A cabinet full of power supplies is cooled by two fans that blow out through slots in its side covers, and each fan needs a bracket: 300 a year. The bracket hangs from the underside of a steel deck, which has two M5 threads 308 mm from the cabinet's middle and 90 mm apart. The fan is 120 mm square and 25 mm thick, weighs 160 g, has a 114 mm throat, and takes M4 screws in two opposite corners, at 52.5 mm each way from its centre. Its centre lies 121.5 mm below the deck and its outlet face 328 mm from the cabinet's middle. The side cover's inner face is at 368.5 mm. The cabinet is rolled over door sills.

The fan hangs upright below a level deck, so an L of sheet does the job with one bend. It is laser-cut from 2 mm DC01 and powder coated. The upright leg is 128 mm wide and lies on the fan's outlet face. A 114 mm hole matches the throat, so the sheet takes nothing from the air's way and keeps a rim of 7 mm.

The top flange is 36 mm long and turns inward over the fan, where the deck's threads are. It takes two M5 screws from below, which go in before the fan. In a jolt of 5 g the fan pulls with 8 N at 120 mm, and the upright leg, which weighs some 210 g itself, with 10 N at 71 mm: together about 1.7 N m. At the bend, a section of 128 x 2 mm, that is 20 MPa; beside the hole the fan's own frame stiffens the sheet. Two M4 screws hold the fan from the outer side, and their heads stay some 34 mm clear of the cover.

CAD program (CadQuery, mm):

```python
"""Fan bracket, drawn in its place: x runs out from the cabinet's middle and z up from the floor, with the deck's underside at z = 651.5."""

import cadquery as cq

CLEARANCE = {3: 3.4, 4: 4.5, 5: 5.5, 6: 6.6, 8: 9, 10: 11}
CABINET_TOP = 665
SHEET_T = 1.5
PLATE_T = 12
DECK_TOP = CABINET_TOP - SHEET_T
FAN = 120
FAN_HOLES = 105
FAN_AT = (330, 0)
FAN_Z = 530
FAN_BRACKET_T = 2


def make_fan_bracket():
    x, top, t = FAN_AT[0], DECK_TOP - PLATE_T, FAN_BRACKET_T
    bottom = FAN_Z - FAN / 2 - 4
    return (
        cq.Workplane("XZ")
        .moveTo(x, bottom)
        .lineTo(x, top - 2 * t)
        .tangentArcPoint((x - 2 * t, top), relative=False)
        .lineTo(x - 36, top)
        .lineTo(x - 36, top - t)
        .lineTo(x - 2 * t, top - t)
        .tangentArcPoint((x - t, top - 2 * t), relative=False)
        .lineTo(x - t, bottom)
        .close()
        .extrude(FAN / 2 + 4, both=True)
        .copyWorkplane(cq.Workplane("YZ", origin=(x, 0, FAN_Z)))
        .pushPoints([(0, 0)])
        .hole(FAN - 6)
        .pushPoints([(side * FAN_HOLES / 2, side * FAN_HOLES / 2) for side in (-1, 1)])
        .hole(CLEARANCE[4])
        .copyWorkplane(cq.Workplane("XY", origin=(x - 22, 0, top)))
        .pushPoints([(0, y) for y in (-45, 45)])
        .hole(CLEARANCE[5])
    )


result = make_fan_bracket()
```
